Last gear and axle of a cleaning robot's wheel drive, two per robot, 120,000 a year. w is measured outboard from the gearbox's inboard face.

- Driving pinion: module 0.8, 12 teeth, 20 degrees, shifted +0.3, at 21.6 mm centres, from w = 2.0 to 8.9. The reduction is 3.5. The larger wheel on the same piece as the pinion, 15.8 mm in radius, turns from w = 8.9 to 13.2 and comes within 5.8 mm of this axle's centre.
- Gearbox: floor's inner face at w = 1.8, wall at radius 18, cover from 14.2 to 16 with a 6.15 mm hole.
- Bronze bush: 8 mm bore, w = −7 to 1.
- Wheel: bears at w = −7.3. Its square socket, 5.55 mm at the mouth with 0.57 corners, narrows by 0.6 degrees a side from there to −13.2. A 2.9 × 9.5 tapping screw comes in along the axis through the socket's 2 mm floor.

Torque is 0.2 N m running and 0.6 stalled, at 87 rpm. The wheel puts 16.4 N on the axle at w = −9. Aim for 1,000 hours with only the first grease.

A separate steel axle would need a drive joint in the gear. At 0.6 N m acetal can be both, so I mould gear and axle in one piece, and acetal also runs well in bronze.

With 42 teeth on a 16.8 mm pitch radius, stall gives 36 N at the mesh. Over 6.1 mm of face that is about 20 MPa at the tooth root. The teeth are shifted −0.3 to keep the centre distance. A 1.8 mm web and 1.5 mm rim keep the walls even, so the gear shrinks round.

The journal tapers with its mould draft from 7.9 to 7.7 mm along the bush, and ends in a shoulder for the wheel. A 5.6 mm square presses into the socket, so reversing can't work the screw loose; at stall it sees 600 / (0.208 × 5.6³) = 16 MPa in shear. It ends 0.6 mm short of the socket's floor, which leaves room for the gate's stub. A 5.9 mm stub steadies the far end in the cover. The axle is cored right through: 2.2 mm for the screw, 3.2 mm and wider beyond it, to avoid sinks.

The model, in CadQuery:

```python
"""Wheel output gear."""

from math import acos, cos, degrees, pi, radians, sin, tan
import cadquery as cq

DRAFT = 0.6
SMALL_COVE = 0.8
PILOT = 2.3
SHIFT, BACKLASH = 0.3, 0.08
WHEEL = (0.8, 42)
GATE_GAP = 0.6  # a hub is screwed against its shaft's shoulder, so the gate's stub on the shaft's end stands free
CASE_T = 1.8


def toward(point, distance, angle):
    return point[0] + distance * cos(radians(angle)), point[1] + distance * sin(radians(angle))


ARM_W = 16
BUSH, BUSH_SHOULDER = (8, 12, 8), 1
BUSH_END = BUSH_SHOULDER - BUSH[2]
AXLE_SQUARE, AXLE_SHOULDER, AXLE_END = 5.6, BUSH_END - 0.3, -13.2


def box_selector(r, z):
    """Selects the edges that lie flat at height z within r of the axis."""
    return cq.selectors.BoxSelector((-r, -r, z - 0.1), (r, r, z + 0.1), boundingbox=True)


def turned(points):
    """A solid of revolution about Z from (radius, height) points."""
    return cq.Workplane("XZ").polyline(points).close().revolve(360, (0, 0, 0), (0, 1, 0))


def teeth(gear, shift, z):
    """Involute teeth of 20 degrees with round roots, the first along x."""
    module, count = gear
    pitch, pressure = module * count / 2, radians(20)
    base, tip, root = pitch * cos(pressure), pitch + module * (0.9 + shift), pitch - module * (1.2 - shift)

    def half(r):
        rolled = acos(base / max(r, base))
        return degrees((pi / 2 + 2 * shift * tan(pressure) - BACKLASH) / count + tan(pressure) - pressure - tan(rolled) + rolled)

    def at(r, way, tooth):
        return toward((0, 0), r, 360 * tooth / count + way * half(r))

    foot = root + 0.3 * module
    middle = (2 * foot + tip) / 3
    outline = cq.Workplane("XY", origin=(0, 0, z)).moveTo(*at(foot, -1, 0))
    for k in range(count):
        outline = (
            outline.threePointArc(at(middle, -1, k), at(tip, -1, k))
            .lineTo(*at(tip, 1, k))
            .threePointArc(at(middle, 1, k), at(foot, 1, k))
            .threePointArc(at(root, 0, k + 0.5), at(foot, -1, k + 1))
        )
    return outline.close()


# A wheel with a web on its lower side, cored between hub and rim
top, bottom, web, hub_r = 8.5, 2.4, 1.8, 4.6
floor = bottom + web
core_r = WHEEL[0] * (WHEEL[1] / 2 - 1.5) - 1.5
wheel = teeth(WHEEL, -SHIFT, bottom).extrude(top - bottom)
core = turned([(0, floor), (core_r - (top - floor) * tan(radians(1)), floor), (core_r, top), (0, top)])

# The hub above the web and the journal below it
journal = BUSH[0] - 0.08
collar, hub_end = CASE_T + 0.2, ARM_W - CASE_T - 0.2
shaft = turned(
    [
        (0, AXLE_SHOULDER),
        (journal / 2 - (collar - AXLE_SHOULDER) * tan(radians(DRAFT)), AXLE_SHOULDER),
        (journal / 2, collar),
        (6, collar),
        (6, bottom),
        (hub_r + (top - bottom) * tan(radians(1)), bottom),
        (hub_r - (hub_end - top) * tan(radians(1)), hub_end),
        (2.95, hub_end),
        (2.95, ARM_W),
        (0, ARM_W),
    ]
)

gear = wheel.cut(core).union(shaft)
gear = gear.edges(box_selector(core_r + 1, floor)).fillet(SMALL_COVE)
gear = gear.edges(box_selector(6.5, bottom) + box_selector(5, collar)).fillet(0.3)

square = (
    cq.Workplane("YX", origin=(0, 0, AXLE_SHOULDER))
    .placeSketch(cq.Sketch().rect(AXLE_SQUARE, AXLE_SQUARE).vertices().fillet(0.6))
    .extrude(AXLE_SHOULDER - AXLE_END - GATE_GAP, taper=DRAFT)
)

# Drafted holes that open toward the ends
step = AXLE_END + 9
pilot_r, clear_r = (PILOT - 0.1) / 2, (PILOT + 0.9) / 2
bores = turned(
    [
        (0, AXLE_END),
        (pilot_r + (step - AXLE_END) * tan(radians(DRAFT)), AXLE_END),
        (pilot_r, step),
        (clear_r, step),
        (clear_r + (ARM_W - step) * tan(radians(DRAFT)), ARM_W),
        (0, ARM_W),
    ]
)

result = gear.union(square).cut(bores)
```
